We need the piece that fixes a valve lever's positions: shut at 0°, open at 90° and at least six between, with a solid stop just past each end. Datum: the stem's axis and the top of the valve's flange (z 0).

The flange is 90 mm across, with M8 bolt holes 35 mm either side of the axis, in line with the shut lever, which opens anticlockwise seen from above. The 19 mm stem passes through, and the lever's 28 mm hub foot stands on this piece. The lever's latch nose rises from below at the lever's own angle: 5.5 mm wide, 2.5 mm thick, tip at radius 55.5 mm, widening from 57.5 mm to a shoulder at 60 mm. At radius 46 to 50 mm the lever's flat sides lie 9.3 mm off its centreline, from z 10 upward. Its pointer ends at radius 23 mm, opposite the grip, and should show the position.

Torque is 60 N m, which must not work the nose loose. Outdoors. 3,000 a year, without progressive dies.

At 56.5 mm radius, 60 N m is 1,060 N on one tooth. Notches of 6 mm give the nose 0.25 mm a side, and their square flanks cannot push it out. Steps of 10° leave teeth 3.5 mm wide at the root; steps of 5° would leave none. In 3 mm plate the root sees about 350 MPa in bending, so I use C45, hardened and tempered after bending, then zinc plated.

The teeth reach from radius 54.5 to 59 mm, clear of the flange, so the nose can drop away beneath. Corners are rounded 1 mm.

Two tabs, 14 mm wide, are bent up to z 15 at radius 46.5 mm, with a relief at the root, and meet the lever's sides half a degree past the end notches. Outline, holes and scale are laser cut and engraved, so no die is needed. Ten ticks lie under the pointer. The centre hole is 20 mm.

The model, in CadQuery:

```python
"""Notch plate."""

from math import cos, hypot, radians, tan
import cadquery as cq

MOUNT_CIRCLE = 70
MOUNT_HOLE = 9
CORNER_R = 1
PLATE_T, PLATE_R, TEETH_R, TAB_X, TAB_H = 3, 51, 59, 46.5, 15
NOTCHES, NOTCH_STEP, NOTCH_W, NOTCH_ROOT, PLATE_HOLE = 10, 10, 6, 54.5, 20
TAB_W, TAB_BEND, TAB_RELIEF, OVERRUN = 14, 5, 3, 0.5  # the stops lie half a degree past the end notches
TICK_R, TICK_L, TICK_W, TICK_DEPTH = 23, 6, 0.2, 0.3
WAIST_W = 19
LEVER_PARTING = 24
LEVER_DRAFT = 1.5
TRAVEL = (NOTCHES - 1) * NOTCH_STEP
PLATE_BOLTS = [(MOUNT_CIRCLE / 2, 0), (-MOUNT_CIRCLE / 2, 0)]  # the flange's M8 bolt holes, in line with the shut lever
TAB_Y = WAIST_W / 2 - (LEVER_PARTING - TAB_H) * tan(radians(LEVER_DRAFT)) + (TAB_X + PLATE_T) * tan(radians(OVERRUN))
TAB_ROOT = TAB_X - TAB_BEND
MIDDLE = (1, -1, 0)  # normal of the plane through the middle of the travel


def plate_blank():
    """The flat notch plate, without its tabs and scale."""
    first = -TAB_Y + TAB_RELIEF
    teeth = (
        cq.Workplane("XY")
        .circle(TEETH_R)
        .extrude(PLATE_T)
        .intersect(
            cq.Workplane("XY")
            .box(2 * TEETH_R, 2 * TEETH_R, PLATE_T, centered=False)
            .translate((first, first, 0))
        )
    )
    # Room beside the tab, with a round relief at its root
    gap = (
        cq.Workplane("XY")
        .box(TEETH_R, TEETH_R, PLATE_T, centered=False)
        .translate((TAB_ROOT, first - TEETH_R, 0))
        .union(
            cq.Workplane("XY")
            .center(TAB_ROOT, first - TAB_RELIEF / 2)
            .circle(TAB_RELIEF / 2)
            .extrude(PLATE_T)
        )
    )
    notches = (
        cq.Workplane("XY")
        .polarArray(NOTCH_ROOT + TEETH_R / 2, 0, TRAVEL, NOTCHES)
        .rect(TEETH_R, NOTCH_W)
        .extrude(PLATE_T)
    )
    holes = (
        cq.Workplane("XY")
        .circle(PLATE_HOLE / 2)
        .pushPoints(PLATE_BOLTS)
        .circle(MOUNT_HOLE / 2)
        .extrude(PLATE_T)
    )
    return (
        cq.Workplane("XY")
        .circle(PLATE_R)
        .extrude(PLATE_T)
        .union(teeth)
        .cut(gap)
        .cut(gap.mirror(MIDDLE))
        .cut(notches)
        .edges("|Z")
        .filter(
            lambda e: hypot(e.Center().x, e.Center().y) > NOTCH_ROOT
            and min(e.Center().x, e.Center().y) > -TAB_Y + 1
        )
        .fillet(CORNER_R)
        .cut(holes)
    )


# Stop tabs for shut and open
bend_z = TAB_BEND + PLATE_T
outer = TAB_BEND + PLATE_T
tab = (
    cq.Workplane("XZ", origin=(0, -TAB_Y, 0))
    .moveTo(TAB_ROOT, 0)
    .threePointArc(
        (TAB_ROOT + outer * cos(radians(45)), bend_z - outer * cos(radians(45))),
        (TAB_X + PLATE_T, bend_z),
    )
    .lineTo(TAB_X + PLATE_T, TAB_H)
    .lineTo(TAB_X, TAB_H)
    .lineTo(TAB_X, bend_z)
    .threePointArc(
        (TAB_ROOT + TAB_BEND * cos(radians(45)), bend_z - TAB_BEND * cos(radians(45))),
        (TAB_ROOT, PLATE_T),
    )
    .close()
    .extrude(TAB_W)
)

# Scale under the lever's pointer
scale = (
    cq.Workplane("XY", origin=(0, 0, PLATE_T))
    .polarArray(TICK_R, 180, TRAVEL, NOTCHES)
    .rect(TICK_L, TICK_W)
    .extrude(-TICK_DEPTH)
)

result = plate_blank().union(tab).union(tab.mirror(MIDDLE)).cut(scale)
```
